Front support roller of a floor robot, one each for 200,000 robots a year.
- Turns on a fixed steel pin, 3 mm across and 30 long, 10 mm above the floor.
- Sits in a fork pocket about 20.9 mm wide at pin height and 21.6 long. Datum: the middle of the pin.
- The fork swivels freely about an upright axis 6 mm ahead of the pin, often on the spot.
- Carries about 4 N, and up to 20 N when the nose drops off a sill.
- Rolls at 0.3 m/s on tiles, wood and rugs, in dust and damp. It gets no grease.
- The owner pulls it out with its pin to remove hair.

With no grease and a steel pin, acetal is the natural choice: it slides dry and takes up hardly any water.

The pin's height fixes the diameter at 20 mm. I make it a barrel that falls to 17.2 at the ends, so on a hard floor it stands on a narrow strip in the middle. A straight cylinder would scrub along its whole width each time the fork swivels on the spot.

The body is 20 mm wide. Small hubs stand 0.3 mm proud at each end, so only they can rub on the fork, with about 0.3 mm of play in all.

Moulded solid it would sink, so both sides are hollowed to a 2 mm web between hub and rim. The mould parts at the crown. The bore is 3.2 mm in the middle and opens to 3.44 at the ends, so each half's core pin draws out.

CAD program (FreeCAD, mm):

```python
"""Caster roller, stood on end: the pin's axis is Z, and the middle of the pin is the origin."""

import FreeCAD as App
import Part
from FreeCAD import Vector

CASTER_R = 10
CASTER_W = 20

w = CASTER_W / 2

# A profile of (radius, z), open along the tread
points = [(8.6, w), (7.3, w), (7.15, 1), (3.35, 1), (3.2, w + 0.3), (1.72, w + 0.3), (1.6, 0), (1.72, -w - 0.3), (3.2, -w - 0.3), (3.35, -1), (7.15, -1), (7.3, -w), (8.6, -w)]
sides = Part.makePolygon([Vector(r, 0, z) for r, z in points])
tread = Part.Arc(Vector(8.6, 0, -w), Vector(CASTER_R, 0, 0), Vector(8.6, 0, w)).toShape()
profile = Part.Face(Part.Wire([tread] + sides.Edges))

roller = profile.revolve(Vector(0, 0, 0), Vector(0, 0, 1), 360)

result = roller
Part.show(result)
```
